Close the front of a dry underwater thruster. The cap carries the cable connector and comes off for service. Its lead is already plugged in when it closes, so it mustn't be turned. 240 a year.

Datum: the tube's front face, positive inward.

- Anodised aluminium tube, 64 mm outside. Bore 58 mm to 9 mm deep, then tapering to a 56 mm seal bore from 12 mm.
- Three M3 countersunk screws pass radially through the tube's wall at +4.5 mm, at 60°, 180° and 300°.
- Stay outside +26 mm: electronics follow.
- Connector: 7/16-20 UNF, 11 mm stud, 21 mm flat seat, pointing sideways at 0°, its seat 30 mm off the axis at −12.5 mm.
- Inside, a 160 mm lead, 4 mm thick, must coil up.
- On the front: a zinc anode with an M4 stud, and an M4 port for venting and vacuum tests.

Outside pressure is 5 MPa, in sea water.

The cap must slide straight in, so it is a plug with radial seals. I turn it from 6061, anodised like the tube. The M4 anode thread is masked and stays bare: anodising insulates, and the zinc protects the cap only through metal contact.

The spigot is 55.94 mm across, with two grooves for 2 mm O-rings, squeezed 20%. They sit 14 and 19 mm deep, in the 56 mm bore. The three M3 threads are in a 57.8 mm pilot ahead of them, so the screw holes stay outside the seals. At 5 MPa the sea presses the cap home with 12.3 kN; the screws only hold it on deck.

A 40 mm hollow gives the lead room to coil. It leaves 10 mm of wall under the connector's seat for its thread. The end is 12 mm thick, which takes the blind M4 anode thread without breaking through, and bends at only about 17 MPa.

The M4 test port goes through the end 13 mm off centre. It lets trapped air out as the cap slides in. The nose is rounded by 12 mm.

CAD program (CadQuery, mm):

```python
"""Nose cap. Pushed straight in, so that its lead isn't twisted; the sea presses it home, and three screws outside the O-rings keep it there on deck.
The test port lets the air out meanwhile, and takes the vacuum test."""

import math
import cadquery as cq

PITCH = {2: 0.4, 2.5: 0.45, 3: 0.5, 4: 0.7, 5: 0.8, 6: 1, 8: 1.25, 10: 1.5, 11.11: 1.27, 16: 2}  # ISO 261 coarse, and 7/16-20 UNF
PORT_D = 11.11
PORT_SPOT = 21
GROOVE_DEPTH = 1.6
GROOVE_W = 2.7
SLIP = 0.06
BODY_D = 64
BODY_BORE = 56
CAP_THREAD_L = 8
CAP_SPIGOT = 24
CAP_GROOVES = (14, 19)
NOSE_L = 36
NOSE_FLOOR = -24
NOSE_HOLLOW = 40
NOSE_PORT_Z = -12.5
NOSE_PORT_R = 30
NOSE_PILOT = 58
NOSE_SCREW_Z = 4.5
TEST_SCREW_R = 13


def polar(radius, angle):
    return radius * math.cos(math.radians(angle)), radius * math.sin(math.radians(angle))


def turned(corners):
    """The solid that is revolved about Z, from corners (radius, z)."""
    return cq.Workplane("XZ").polyline(corners).close().revolve(360, (0, 0, 0), (0, 1, 0))


def tapped(d, depth):
    """The room of a blind tapped hole below z = 0; the core is drilled two pitches deeper."""
    core, floor = round(d - PITCH[d], 2), -depth - 2 * PITCH[d]
    return turned([(0, 0), (d / 2, 0), (d / 2, -depth), (core / 2, -depth), (core / 2, floor), (0, floor - 0.18 * core)])


def side_port(depth):
    """The room of a connector port in a round wall: spot face at z = 0, thread below it."""
    return turned([(0, 6), (PORT_SPOT / 2, 6), (PORT_SPOT / 2, 0), (PORT_D / 2, 0), (PORT_D / 2, -depth), (0, -depth)])


def groove(r, root, start, end):
    return [(r, start), (root, start), (root, end), (r, end)]


TEST_PORT = polar(TEST_SCREW_R, 120)
ANODE_THREAD = (4, 8)
NOSE_THREAD = (3, 6.2)

body, seat, pilot = BODY_D / 2, (BODY_BORE - SLIP) / 2, (NOSE_PILOT - 0.2) / 2
grooves = [corner for start in CAP_GROOVES for corner in groove(seat, BODY_BORE / 2 - GROOVE_DEPTH, start, start + GROOVE_W)]
cap = (
    cq.Workplane("XZ")
    .moveTo(0, -NOSE_L)
    .lineTo(body - 12, -NOSE_L)
    .radiusArc((body, -NOSE_L + 12), -12)
    if False
    else cq.Workplane("XZ")
    .moveTo(0, -NOSE_L)
    .lineTo(body - 12, -NOSE_L)
    .threePointArc((body - 12 + polar(12, -45)[0], -NOSE_L + 12 + polar(12, -45)[1]), (body, -NOSE_L + 12))
)
cap = cap.polyline(
    [
        (body, -0.4), (body - 0.4, 0),
        (pilot, 0), (pilot, CAP_THREAD_L - 0.5), (pilot - 0.5, CAP_THREAD_L),
        (seat, CAP_THREAD_L), *grooves,
        (seat, CAP_SPIGOT - 0.8), (seat - 0.8, CAP_SPIGOT),
        (47 / 2, CAP_SPIGOT), (47 / 2, CAP_THREAD_L + 2),
        (NOSE_HOLLOW / 2, CAP_THREAD_L - 1), (NOSE_HOLLOW / 2, NOSE_FLOOR), (0, NOSE_FLOOR),
    ],
    includeCurrent=True,
).close().revolve(360, (0, 0, 0), (0, 1, 0))

cap = cap.cut(side_port(16).rotate((0, 0, 0), (0, 1, 0), 90).translate((NOSE_PORT_R, 0, NOSE_PORT_Z)))
cap = cap.cut(tapped(*ANODE_THREAD).rotate((0, 0, 0), (1, 0, 0), 180).translate((0, 0, -NOSE_L)))
cap = cap.cut(cq.Workplane("XY", origin=(*TEST_PORT, -NOSE_L)).circle(2).extrude(NOSE_L + NOSE_FLOOR))

nose_tap = tapped(*NOSE_THREAD).rotate((0, 0, 0), (0, 1, 0), 90).translate((NOSE_PILOT / 2, 0, NOSE_SCREW_Z))
for angle in (60, 180, 300):
    cap = cap.cut(nose_tap.rotate((0, 0, 0), (0, 0, 1), angle))

result = cap
```
